We need the first gear on the traction motor's shaft. It drives an 85-tooth gear of module 1, 12 mm wide, on a shaft 52.5 mm away, and the pair should give a reduction of 4.25.

The shaft is 10 mm at the gear's seat, slightly oversize for a press fit, and has a 3 × 3 × 12 key. Between the shoulder and the next bearing there are 17 mm of length.

The motor turns at 3,000 rpm and gives 2.7 N m steadily and 8.1 N m at peak. The worst case is the holding brake closing at speed: it sits on the same shaft and puts 10 N m through these teeth. Lubrication is grease for life. 300 pieces a year.

85/4.25 gives 20 teeth, and (20 + 85)/2 = 52.5 confirms the centre distance at module 1.

When the brake closes, the teeth carry 10/0.010 = 1,000 N. Root bending is then about 1,000/(12 × 1 × 0.32) = 260 MPa. The small flanks also meet far more often than those of the large gear, so they need a hard skin over a tough core. I use 16MnCr5, case-hardened after hobbing.

The pinion is 14 wide, 1 more than its partner on each side, so the mesh keeps its full 12 if the shafts sit slightly off. That still fits the 17 mm of shaft.

The 10 mm bore has a keyway for the 3 mm key. The keyway's floor is 6.4 from the axis, its corners are at 6.57 and the tooth roots are at 8.75, which leaves 2.18 of steel at the corners. A tooth is centred over the keyway and backs up the middle of the floor, but not these two thin places.

CAD program (CadQuery, mm):

```python
"""Motor pinion."""

from math import acos, cos, degrees, pi, radians, sin, tan
import cadquery as cq

FAST_MODULE = 1
MOTOR_TEETH = 20
FAST_Z = -68
FAST_W = 12
BACKLASH = 0.08
MOTOR_KEY = (10, 3, 12)


def polar(r, angle):
    return r * cos(radians(angle)), r * sin(radians(angle))


def gear_outline(module, teeth, z=0):
    """20 degree involute teeth, one of them on +x."""
    pitch = module * teeth / 2
    base, tip, root = pitch * cos(radians(20)), pitch + module, pitch - module * 1.25
    involute = lambda r: degrees(tan(acos(base / r)) - acos(base / r))
    half = lambda r: degrees((pi * module / 2 - BACKLASH) / 2 / pitch) + involute(pitch) - involute(max(r, base))
    start = max(root, base)
    middle = 0.6 * start + 0.4 * tip
    outline = cq.Workplane("XY", origin=(0, 0, z)).moveTo(*polar(root, -half(root)))
    for k in range(teeth):
        a, b = 360 * k / teeth, 360 * (k + 1) / teeth
        if root < base:
            outline = outline.lineTo(*polar(base, a - half(base)))
        outline = (
            outline
            .threePointArc(polar(middle, a - half(middle)), polar(tip, a - half(tip)))
            .threePointArc(polar(tip, a), polar(tip, a + half(tip)))
            .threePointArc(polar(middle, a + half(middle)), polar(start, a + half(start)))
        )
        if root < base:
            outline = outline.lineTo(*polar(root, a + half(root)))
        outline = outline.threePointArc(polar(root, (a + b) / 2), polar(root, b - half(root)))
    return outline.close()


def keyed_bore(d, key):
    """A bore with a DIN 6885 keyway on +x."""
    keyway = cq.Workplane("XY").box(keyway_top(d, key), key, 200, centered=(False, True, True))
    return cq.Workplane("XY").circle(d / 2).extrude(100, both=True).union(keyway)


def keyway_top(d, key):
    return d / 2 + 0.4 * key + 0.2


def spur_gear(module, teeth, z, width, bore, key):
    return gear_outline(module, teeth, z).extrude(width).cut(keyed_bore(bore, key))


result = spur_gear(FAST_MODULE, MOTOR_TEETH, FAST_Z - 1, FAST_W + 2, *MOTOR_KEY[:2])
```
